A talking toy listens through a 1.4 mm hole in its waist, and this piece holds the microphone behind that hole and keeps the body's rattle out of it. It sits in a round pocket 6 mm across and 2.8 mm deep, open at the back, with the hole in the middle of its floor; the capsule is 4 mm across and 1.5 mm long, with a dust cloth 2.6 mm across and 0.2 mm high on its front and two solder pads within 2.6 mm on its back, where the leads leave. It is fitted by hand, sees no load but its own grip, works dry indoors, and 200,000 are needed a year.

Soft silicone can grip both the capsule and the pocket without glue, and it stretches enough to come off a core with an undercut, so I press it in a plain shut mould.

The outside is 6.16 mm, 0.16 tight in the pocket. The bore is 3.76 mm, 0.24 tight on the capsule, so sound cannot leak round it from inside the body. In front, 0.9 mm of rubber stands between capsule and wall, with a 1.8 mm opening over the sound hole and a shallow 2.8 mm recess for the dust cloth. The recess is 0.2 mm deep, just the cloth's height, so the rubber touches the cloth's rim but bears on the capsule round it, and the cloth's middle stays open to the sound.

At the back a lip 0.4 mm thick closes to 3.2 mm. The capsule is pushed in past it and is then held against the front shoulder, while the solder pads stay clear. The length is 0.9 + 1.5 + 0.4 = 2.8 mm, flush with the pocket.

The part in OpenSCAD (millimetres):

```openscad
// Microphone boot. The capsule is pushed in past the lip at the back, which then holds it against the front shoulder.

$fn = 96;

MIC_D = 4;
MIC_H = 1.5;
BOOT = 6;
BOOT_L = 2.8;
BOOT_FRONT = 0.9;

r = BOOT / 2 + 0.08;
bore = MIC_D / 2 - 0.12;
shoulder = BOOT_L - BOOT_FRONT;
lip = MIC_D / 2 - 0.4;
behind = shoulder - MIC_H;

// A profile of [radius, z], turned about the z axis
rotate_extrude()
    polygon([
        [lip + 0.15, 0],
        [r, 0],
        [r, BOOT_L - 0.3],
        [r - 0.3, BOOT_L],
        [0.9, BOOT_L],
        [0.9, shoulder + 0.2],
        [1.4, shoulder + 0.2],
        [1.4, shoulder],
        [bore, shoulder],
        [bore, behind],
        [lip, behind],
        [lip, 0.15]
    ]);
```
